Under the loose lid of a hot-water bath lies a cushion that keeps metal off metal. The lid, 990 x 174 mm and about 3.5 kg, is lifted off by hand several times a week. It covers an opening of 960 x 150 mm with 10 mm corners in an anodised deck, on the same centre. A 5 mm pin under the lid, 340 mm right of that centre and 81 mm behind it, drops into the deck so that the lid goes on one way round only. Two ribs under the lid hang just inside the opening. Water is at 80 °C and steam reaches the part, but it need not be tight. Twenty are made a year.

Hot water and steam point to EPDM. I cut a flat frame from 4 mm sheet with a knife, since 20 a year pay for no mould, and glue it to the deck so that it stays when the lid comes off.

The outside matches the lid, 990 x 174 mm with 4 mm corners. Inside it is 962 x 152 mm, 1 mm back from the opening all round, so the lid's ribs don't catch its edge. That leaves a strip 14 mm wide at the ends and 11 mm along the sides.

The lid's 35 N on 260 cm² is only 0.001 MPa, which hardly squeezes the rubber. It damps the lid and slows heat into the deck, and I don't count on it to hold steam. The pin gets a 6 mm hole, which leaves 2 mm of rubber on its inner side.

The part in FreeCAD (millimetres):

```python
"""Lid seal."""

import FreeCAD as App
import Part
from FreeCAD import Vector

OPENING_L = 960
OPENING_W = 150
OPENING_R = 10
LID_L = 990
LID_W = 174
LID_SEAL_T = 4
LID_KEY = (340, 81)
LID_PIN_D = 5


def rounded_plate(length, width, radius):
    plate = Part.makeBox(length, width, LID_SEAL_T, Vector(-length / 2, -width / 2, 0))
    corners = [e for e in plate.Edges if e.BoundBox.ZLength > LID_SEAL_T / 2]
    return plate.makeFillet(radius, corners)


seal = rounded_plate(LID_L, LID_W, 4)
seal = seal.cut(rounded_plate(OPENING_L + 2, OPENING_W + 2, OPENING_R))
seal = seal.cut(Part.makeCylinder((LID_PIN_D + 1) / 2, LID_SEAL_T, Vector(*LID_KEY, 0)))

result = seal
Part.show(result)
```
